For each rotor of a toy quadcopter we need the spindle that joins a gear below to a propeller adapter above. It spins at up to 5,700 rpm in garden damp.

Measure along the axis from the body's seam, plus toward the gear. Two oil-soaked bronze bushes with 2.0 mm bores have their outer faces at +1 and −17 mm. Gear and adapter are acetal, with blind 1.87 mm bores whose bottoms must end at +5.7 and −23 once pressed home; both then stand 0.3 mm off the bushes. They must not slip at 9 mN m. The spindle goes through the bushes after the gear is on.

The worst load is a knock of 10 N sideways at the propeller, 30.3 mm from the seam. The craft takes four, 400,000 a year.

The bore bottoms set the length at 28.7 mm. A diameter of 1.95 mm leaves 0.05 mm of play in the bushes. The knock bends the spindle most at the upper bush's face: 10 × 13.3/0.728 = 183 MPa. Hard-drawn 304 wire takes that and does not rust, so no plating is needed on a running surface.

At this number the blanks are cut and pointed on a header, not turned. Both ends are knurled, because a smooth press fit in acetal relaxes and could slip. Then the whole length is ground in one pass, so the knurls' crests end at the same 1.95 mm as the journal. The knurled end therefore passes through the bushes, and the crests are 0.08 mm tight in the hubs. The knurls are straight, with twelve grooves at 0.51 mm pitch, 0.1 mm deep after grinding: 4 mm long at the gear's end and 5 mm at the adapter's, so that they stop at +1.7 and −18, clear of the bushes. The gear has the shorter grip, 3.7 mm behind the chamfer. If its acetal sinks only 0.02 mm into the grooves, 9 mN m presses on their flanks with 9/(12 × 0.02 × 3.7 × 0.965) = 10.5 MPa; acetal yields at about 60. Grooves of 0.1 mm leave a core of 1.75 mm, in which the knock causes at most 10 × 12.3/0.526 = 234 MPa at −18; the hard-drawn wire takes that too.

A 0.3 mm chamfer at each end starts the spindle in its bores.

The part in build123d (millimetres):

```python
"""Rotor shaft."""

import math
from functools import cache
from build123d import *

SHAFT_D, SHAFT_FROM, SHAFT_TO = 1.95, -23, 5.7
KNURLS = ((SHAFT_FROM, 5), (SHAFT_TO - 4, 4))  # end toward the propeller, and length; they stop clear of the bushes
KNURL_GROOVES, KNURL_DEEP = 12, 0.1  # depth after grinding


def post(d, z0, z1, taper=0.0):
    """A round boss or core pin, d across at z0; it narrows by taper toward z1."""
    with BuildPart() as pin:
        with BuildSketch(Plane.XZ):
            Polygon((0, z0), (d / 2, z0), (d / 2 - abs(z1 - z0) * math.tan(math.radians(taper)), z1), (0, z1), align=None)
        revolve(axis=Axis.Z)
    return pin.part


@cache
def make_rotor_shaft():
    """Knurled at both ends, for the gear and the adapter; the knurls' crests are ground with the journal, and pass the bushes."""
    with BuildPart() as shaft:
        add(post(SHAFT_D, SHAFT_FROM, SHAFT_TO))
        chamfer(shaft.edges().filter_by(GeomType.CIRCLE), 0.3)
        for start, length in KNURLS:
            with BuildSketch(Plane.XY.offset(start)):
                with PolarLocations(SHAFT_D / 2, KNURL_GROOVES, 180 / KNURL_GROOVES):
                    Polygon((-KNURL_DEEP, 0), (KNURL_DEEP, -2 * KNURL_DEEP), (KNURL_DEEP, 2 * KNURL_DEEP), align=None)
            extrude(amount=length, mode=Mode.SUBTRACT)
    return shaft.part


result = make_rotor_shaft()
```
